Pliers press this cover down to drive eight solid wires, with insulation up to 1.1 mm, onto forks 0.4 mm thick and 2.3 mm wide, tapering over their last 5.4 mm to 1.5 mm at the tips, that end 1.6 mm above the wires' centres. Using the socket face's lower edge and centre line as datum, the wires lie 10.3 mm up over forks 20 mm back at ±1.8 and ±4.95 mm, and 7.6 mm up over forks 24.3 mm back at ±1.42 and ±4.27 mm; the carrier has a seat 5.1 mm up, a catch 5 mm wide, 12.9 mm up and reaching 18.2 mm back, and a yoke 12 mm wide from 29 to 31.1 mm back, behind a waist 10 mm wide and with cable jaws whose floor is 6.3 mm up. The cover must also hold under a tray 11.6 mm wide, whose underside is 0.05 to 0.08 mm below datum from 31.2 to 34.1 mm back, and help to grip a 5.5 to 6.5 mm cable; we need 2,000,000 a year in V-0 plastic.

The wires enter from the rear and the forks from below, so the mould opens upward and a rear slide carries the pins for the wire holes. PC V0 lets the side walls spring and snap.

The holes are 1.3 mm across, with funnels at the rear. The upper four run through to a front trimming face. The lower four would run into the tall forks, so chutes turn them down to be cut at the open underside.

Each fork slot starts 1.3 mm long and narrows to 0.6 mm, which centres the 0.4 mm fork before it meets its wire. The tall forks end in four windows in the roof.

Tongues and shelves straddle the yoke with about 0.2 mm to spare in all and keep the cover upright. Hooks reach 0.8 mm under the tray, and a front ledge passes 0.7 mm under the catch. A tooth in the roof presses on the cable.

CAD program (CadQuery, mm):

```python
"""Wire cap."""

from math import radians, tan
import cadquery as cq

DRAFT = 0.5
SLOPE = tan(radians(DRAFT))
GAP, PLAY, EDGE_R = 0.05, 0.1, 0.3  # a seam, a moulded fit's clearance, outer edges
FAR = 60  # beyond every piece
FACE_H = 16
LATCH_Z = -3.3
TAIL_END = 34.1
TOP_ROW = (4.95, 1.8, -1.8, -4.95), 20, 10.3  # x and y of the forks, z of the wires
BOTTOM_ROW = (4.27, 1.42, -1.42, -4.27), 24.3, 7.6
FORK_W = 2.3
FORK_OVER = 1.6
BODY_W, SKIRT_X, SKIRT_Z, SEAT_Z = 14.6, 6.1, -1.2, 5.1
SIDE_END = 23.3
YOKE_Y = 29
GRIP_YS = (29.9, 32.5)
CAP_Y, CAP_END, CAP_TOP, ROOF_Z = 18.9, 30.5, 12.8, 11.5
SHELF_X, SHELF_Y, SHELF_Z, LUG_END, LUG_Z = 4.3, 31.2, 7.2, 35.7, 5.8
BEVEL_Z, BEVEL_END = 1.2, 27.6
CAP_LEAN = (FACE_H - SEAT_Z) * SLOPE
HUMP_R, HUMP_AT = 4.2, (0, 31.3, 9.9)
WINDOW_W, WINDOW_L, WINDOW_R, WINDOW_Z = 1.6, 1.3, 0.4, 11.6
LEDGE_X, LEDGE_Y, TRIM_Y, BLOCK_END = 5.9, 17.5, 18.4, 25.7
WIRE_D, FUNNEL_D, FUNNEL_L, CHUTE_R, SLOT_L, SLOT_MOUTH = 1.3, 1.6, 0.6, 2.4, 0.6, 1.3
TONGUE_X, TONGUE_Y, TONGUE_GAP, TOOTH_W, TOOTH_Z = 5.15, 27.8, 1.1, 6, 11.1
HOOK_X, HOOK_Z = 5, -0.15


def rect(u0, u1, v0, v1):
    return [(u0, v0), (u1, v0), (u1, v1), (u0, v1)]


def both_sides(half):
    return half + [(-u, v) for u, v in reversed(half)]


def across(outline, y=0, depth=FAR):
    """A front outline (x, z) extruded to the rear from the upright plane at y."""
    return cq.Workplane("XZ", origin=(0, y, 0)).polyline(outline).close().extrude(-depth)


def bar(profile, width=FAR):
    """A side profile (y, z) extruded to a width about the middle."""
    return cq.Workplane("YZ").polyline(profile).close().extrude(width / 2, both=True)


def cap_edge():
    """The cap's lower edge from the side, front to rear."""
    return [(CAP_Y, SEAT_Z), (SIDE_END + GAP, SEAT_Z), (SIDE_END + PLAY, BEVEL_Z), (BEVEL_END, SKIRT_Z),
            (TAIL_END - PLAY, SKIRT_Z), (TAIL_END, SEAT_Z), (LUG_END, LUG_Z)]


def cap_side():
    """The cap's whole outline from the side, with room for the hump."""
    return cap_edge() + [(LUG_END, SHELF_Z), (CAP_END + CAP_LEAN, SHELF_Z), (CAP_END, FACE_H), (CAP_Y + CAP_LEAN, FACE_H)]


# Shell: roof with its hump, side walls and rear lugs
outside = both_sides([(BODY_W / 2, CAP_TOP), (BODY_W / 2 + (CAP_TOP - LATCH_Z) * SLOPE, LATCH_Z)])
inside = both_sides([(SKIRT_X - (ROOF_Z - SEAT_Z) * SLOPE, ROOF_Z), (SKIRT_X + (SEAT_Z - LATCH_Z) * SLOPE, LATCH_Z)])
cap = (
    across(outside)
    .edges("|Y and >Z").fillet(EDGE_R)
    .union(cq.Workplane(origin=HUMP_AT).sphere(HUMP_R))
    .intersect(bar(cap_side()))
    .cut(across(inside))
)

# Wire block; its front is the top row's trimming face, under a ledge with a lead-in for the carrier's catch
cap = cap.union(bar([(CAP_Y + CAP_LEAN, SEAT_Z), (BLOCK_END, SEAT_Z), (BLOCK_END + PLAY, ROOF_Z + GAP),
                     (CAP_Y + CAP_LEAN, ROOF_Z + GAP)], 2 * (SKIRT_X + GAP)))
ledge = [(LEDGE_Y, CAP_TOP), (LEDGE_Y, CAP_TOP - 0.3), (LEDGE_Y + 0.6, ROOF_Z), (TRIM_Y, ROOF_Z), (TRIM_Y + CAP_LEAN, SEAT_Z),
         (TOP_ROW[1], SEAT_Z), (TOP_ROW[1], CAP_TOP)]
ledge_front = both_sides([(LEDGE_X, CAP_TOP), (LEDGE_X - CAP_TOP * SLOPE, 0)])
cap = cap.union(bar(ledge).intersect(across(ledge_front)))

# The eight wire holes with their funnels. The top row runs through to the trimming face, the bottom row to its forks.
end = BLOCK_END + 1
for (columns, _, z), start in ((TOP_ROW, TRIM_Y - 0.5), (BOTTOM_ROW, BOTTOM_ROW[1])):
    for x in columns:
        hole = (
            cq.Workplane("XY", origin=(x, 0, z))
            .polyline([(0, start), (WIRE_D / 2, start), (WIRE_D / 2, BLOCK_END - FUNNEL_L), (FUNNEL_D / 2, BLOCK_END - 0.2),
                       (FUNNEL_D / 2, end), (0, end)])
            .close()
            .revolve(360, (0, 0, 0), (0, 1, 0))
        )
        cap = cap.cut(hole)

# A chute turns each bottom wire down, walled off from the tall forks, to be trimmed flush with the open underside
columns, y, z = BOTTOM_ROW
chute = bar(rect(y - SLOT_L - CHUTE_R, y, 0, z + WIRE_D / 2), WIRE_D).edges("|X").edges(">Z").edges("<Y").fillet(CHUTE_R)
for x in columns:
    cap = cap.cut(chute.translate((x, 0, 0)))

# A funnelled slot for each fork crosses its wire's hole; the tall forks end in the windows
for columns, y, z in (TOP_ROW, BOTTOM_ROW):
    top = z + FORK_OVER + PLAY
    funnel = both_sides([(SLOT_MOUTH / 2, SEAT_Z), (SLOT_L / 2 + PLAY, SEAT_Z + FUNNEL_L), (SLOT_L / 2, top)])
    slot = both_sides([(FORK_W / 2 + PLAY, SEAT_Z), (FORK_W / 2 - PLAY, top)])
    for x in columns:
        cap = cap.cut(bar([(y + u, v) for u, v in funnel]).intersect(across([(x + u, v) for u, v in slot])))
windows = (
    cq.Workplane(origin=(0, 0, CAP_TOP))
    .pushPoints([(x, TOP_ROW[1]) for x in TOP_ROW[0]])
    .rect(WINDOW_W, WINDOW_L)
    .extrude(WINDOW_Z - CAP_TOP)
    .edges("|Z").fillet(WINDOW_R)
)
cap = cap.cut(windows)

# A tooth bites the cable from above, opposite the carrier's jaws
cap = cap.union(bar([(GRIP_YS[0], ROOF_Z), (GRIP_YS[0], TOOTH_Z), (GRIP_YS[0] + 0.2, TOOTH_Z), (CAP_END, ROOF_Z)], TOOTH_W))

# The carrier's yoke runs between a tongue and the shelf and hook of each side wall; the walls spring out to snap under the tray
wall = SKIRT_X + 0.3
lean = (SHELF_Z - BEVEL_Z) * SLOPE
tongue = (
    across([(TONGUE_X, SHELF_Z), (wall, SHELF_Z), (wall, BEVEL_Z), (TONGUE_X + lean, BEVEL_Z)])
    .intersect(bar([(TONGUE_Y, SHELF_Z), (YOKE_Y - GAP, SHELF_Z), (YOKE_Y - GAP - lean, BEVEL_Z), (TONGUE_Y + lean, BEVEL_Z)]))
    .cut(bar(rect(0, FAR, SEAT_Z - TONGUE_GAP, SEAT_Z)))  # so that it does not stiffen the wall
)
shelf = across(rect(SHELF_X, wall, SEAT_Z, SHELF_Z), SHELF_Y, TAIL_END - SHELF_Y)
barb = [(wall, HOOK_Z), (HOOK_X, HOOK_Z), (HOOK_X, HOOK_Z - 0.15), (HOOK_X + 0.85, SKIRT_Z), (wall, SKIRT_Z)]
hook = across(barb, SHELF_Y, TAIL_END - SHELF_Y - 0.2)
for part in (tongue, shelf, hook):
    cap = cap.union(part).union(part.mirror("YZ"))

result = cap
```
